- Base of a small racing quadcopter; it carries the arms, boards and camera. 1,200 a year, at low cost. The router can't cut carbon or glass laminates.
- Datum: middle of the board stack; X right, Y toward the tail.
- Boards: 30.5 mm squares (M3) and 20 mm squares (M2), centred at Y 0 and Y 65.8.
- Four arms lie on top, each located by two M3 screws, at (±12.6, ±37.6) and (±20, ±28). Each motor lifts with 12 N, at (±92, −44.5) and (±85, 89.5).
- M3 standoffs, 5 mm across, at (±16.2, −62.8) and (±10.6, 93.4).
- Two upright camera plates stand at X ±11.25, pushed in by hand. Their tabs are 5.00 mm long, 2.35 to 2.65 thick and 2.3 deep, at Y −62.7 and −51.5.
- The camera's lens reaches Y −85 and must not be the first thing to hit a gate.
- A soft bumper hangs behind the rear edge, its face at Y 97.9.

One flat piece joins everything, so it is routed from 2.5 mm phenolic laminate, a cheap sheet that the shop can cut, with all work done from one side.

The arm screws set where the motors stand, so their holes are a close 3.1 mm. The other M3 holes are 3.2 and the M2 holes 2.2.

The camera plates' slots are 4.98 mm long, which makes the 5.00 mm tabs a push fit. They are 2.7 mm wide, to take the thickest tab. Small circles relieve their corners, since a router leaves a radius there, and a 0.3 mm lead-in starts the tabs. The circles are 1 mm across, so the slots are finished with a 1 mm bit, finer than the one for the windows.

The nose runs to a point at about Y −92.5, 7.5 mm ahead of the lens. The tail ends at Y 97.6, 0.3 mm short of the bumper's face. The outline widens to about 55 mm under the arm roots and narrows between the hole patterns. Windows with corner radii of 1.1 mm or more take out weight where no screw or slot needs the sheet.

The part in CadQuery (millimetres):

```python
"""Bottom plate."""

from math import radians, sin, tan
import cadquery as cq

PLATE_T = 2.5
EDGE_CHAMFER = 0.3
WINDOW_R = 1.1  # inside corners, just over the radius of the windows' bit
M3_CLEAR = 3.2
M3_CLOSE = 3.1  # for the arm screws, which locate the arms
M2_CLEAR = 2.2
NOSE_POST = (16.2, -62.8)
TAIL_POST = (10.6, 93.4)
ROOT_POST_X, ROOT_POST_Y = 12.6, 37.6
ROOT_NUT_X, ROOT_NUT_Y = 20, 28
STACK_LARGE, STACK_SMALL = 30.5, 20  # flight controller patterns, 30.5 x 30.5 M3 and 20 x 20 M2
REAR_STACK_Y = 65.8
TAIL_END_Y = 97.6
BOTTOM_EDGE = [
    (0, -93.3, 1), (19.8, -63.7, 3), (19.8, -60.7, 3), (14.4, -53.5, 3), (14.4, -45.3, 1.5), (26.2, -38.4, 1),
    (26.2, -28.5, 2), (23.6, -24.6, 1.5), (19, -23.8, 1.5), (19, -13.8, 2), (16, -10.8, 2), (16, 10.8, 2),
    (19, 13.8, 2), (19, 23, 1.5), (24, 23.5, 1.5), (27.5, 28.2, 1.5), (27.2, 33.5, 2), (18.7, 41, 2),
    (18.7, 52, 2), (14.2, 56, 2), (14.2, 75, 2), (18.7, 79, 2), (18.7, 82.6, 2), (14.2, 86.5, 2),
    (14.2, TAIL_END_Y, 3)]
NOSE_WINDOWS = [  # on the centre line, right half
    [(0, -87, 1.5), (11.7, -68.6, 1.7), (0, -72, 2)],
    [(0, -69.4, 3), (7.7, -66.3, 1.5), (8.3, -62.2, 1.5), (0, -56.1, 2)]]
FLOOR_WINDOW = [(1.8, -53.9), (6.2, -56.8), (8.4, -55.3), (8.4, -49.1), (6.2, -47.4), (1.8, -50)]
BOTTOM_HEXAGONS = [  # x, y, across flats, length
    (0, -45.5, 6.2, 7.4), (7.2, 25, 5.5, 7.6), (3.7, 56, 4.4, 5.6),
    (0, 63, 5.5, 6.8), (0, 85.5, 6.2, 8)]
BOTTOM_LOUVRE_X, BOTTOM_LOUVRE_YS = 4.2, (-15, -3.2, 3.2, 15, 70.3, 76.7)
BOTTOM_LOUVRE_L, BOTTOM_LOUVRE_W, LOUVRE_ANGLE = 7, 3.5, 30
CAMERA_GAP = 20  # between the camera plates, for a micro camera
CHEEK_X = (CAMERA_GAP + PLATE_T) / 2
FOOT_TABS = (-62.7, -51.5)
TAB_L = 5
SLOT_W = PLATE_T + 0.2  # takes the tabs' uncut faces on the thickest sheet
SLOT_L = TAB_L - 0.02  # the foot tabs are a push fit along their length
DOGBONE_D, DOGBONE_INSET, SLOT_MOUTH_R = 1, 0.3, 1


def both_sides(*places):
    """The places on the right, and their mirror images."""
    return [(side * x, y) for x, y in places for side in ((-1, 1) if x else (1,))]


def whole(half):
    """All corners of a symmetric outline, from those of its right half."""
    return half + [(-x, *rest) for x, *rest in reversed(half) if x]


def outline(corners, radius=0):
    """A polygon with rounded corners; a corner is (x, y) or (x, y, its own radius)."""
    points = [cq.Vector(c[0], c[1], 0) for c in corners]
    radii = [c[2] if len(c) > 2 else radius for c in corners]
    ends = []
    for k, (at, r) in enumerate(zip(points, radii)):
        back, on = (points[k - 1] - at).normalized(), (points[(k + 1) % len(points)] - at).normalized()
        half = back.getAngle(on) / 2
        ends.append((at + back * (r / tan(half)), at + (back + on).normalized() * (r / sin(half) - r), at + on * (r / tan(half))))
    edges = []
    for k, arc in enumerate(ends):
        edges.append(cq.Edge.makeLine(ends[k - 1][2], arc[0]))
        edges.append(cq.Edge.makeThreePointArc(*arc))
    return cq.Wire.assembleEdges(edges)


def outlines(shapes, radius=0):
    return cq.Workplane("XY").newObject([outline(corners, radius) for corners in shapes]).toPending()


def hexagon(x, y, flats, length):
    """Corners of a hexagon that points along Y and is stretched to its length."""
    side = length / 2 - flats / 2 * tan(radians(30))
    return [(x + u, y + v) for u, v in whole([(0, -length / 2), (flats / 2, -side), (flats / 2, side), (0, length / 2)])]


def pair(corners):
    """An outline on the right and its mirror image."""
    return [corners, [(-x, *rest) for x, *rest in corners]]


def hexagons(rows):
    return [hexagon(*place, flats, length) for x, y, flats, length in rows for place in both_sides((x, y))]


def square(pitch, y=0):
    return both_sides((pitch / 2, y - pitch / 2), (pitch / 2, y + pitch / 2))


TAIL_POSTS, GUIDE_POSTS = both_sides(TAIL_POST), both_sides((ROOT_POST_X, ROOT_POST_Y))
LONG_POSTS = both_sides(NOSE_POST) + TAIL_POSTS
SHORT_POSTS = both_sides((ROOT_POST_X, -ROOT_POST_Y)) + GUIDE_POSTS
PRESS_NUTS = both_sides((ROOT_NUT_X, -ROOT_NUT_Y), (ROOT_NUT_X, ROOT_NUT_Y))
STACK_SCREWS = square(STACK_LARGE)
TAB_SLOTS = both_sides(*[(CHEEK_X, y) for y in FOOT_TABS])


def tab_slot(length, depth):
    """The room for a camera plate's tab, from z = 0 down: corners relieved, and a lead-in at the mouth."""
    mouth = (
        cq.Sketch()
        .rect(SLOT_W + 2 * EDGE_CHAMFER, length + 2 * EDGE_CHAMFER)
        .vertices()
        .fillet(SLOT_MOUTH_R)
        .reset()
    )
    lead_in = cq.Workplane("XY").placeSketch(mouth).extrude(-2 * EDGE_CHAMFER, taper=45)
    return (
        cq.Workplane("XY")
        .rect(SLOT_W, length)
        .extrude(-depth)
        .rarray(SLOT_W - 2 * DOGBONE_INSET, length - 2 * DOGBONE_INSET, 2, 2)
        .circle(DOGBONE_D / 2)
        .extrude(-depth)
        .union(lead_in)
    )


slot = tab_slot(SLOT_L, PLATE_T).val()
windows = [*map(whole, NOSE_WINDOWS), *pair(FLOOR_WINDOW), *hexagons(BOTTOM_HEXAGONS)]

piece = outlines([whole(BOTTOM_EDGE)]).extrude(PLATE_T).faces(">Z").edges().chamfer(EDGE_CHAMFER)
piece = piece.cut(outlines(windows, WINDOW_R).extrude(PLATE_T))
for side in (-1, 1):
    piece = (
        piece.pushPoints([(side * BOTTOM_LOUVRE_X, y) for y in BOTTOM_LOUVRE_YS])
        .slot2D(BOTTOM_LOUVRE_L, BOTTOM_LOUVRE_W, -side * LOUVRE_ANGLE)
        .cutBlind(PLATE_T)
    )

result = (
    piece.faces(">Z")
    .workplane(origin=(0, 0, 0))
    .pushPoints(TAB_SLOTS)
    .cutEach(lambda place: slot.moved(place), True)
    .pushPoints(SHORT_POSTS + PRESS_NUTS)
    .hole(M3_CLOSE)
    .pushPoints(LONG_POSTS + STACK_SCREWS + square(STACK_LARGE, REAR_STACK_Y))
    .hole(M3_CLEAR)
    .pushPoints(square(STACK_SMALL) + square(STACK_SMALL, REAR_STACK_Y))
    .hole(M2_CLEAR)
)
```
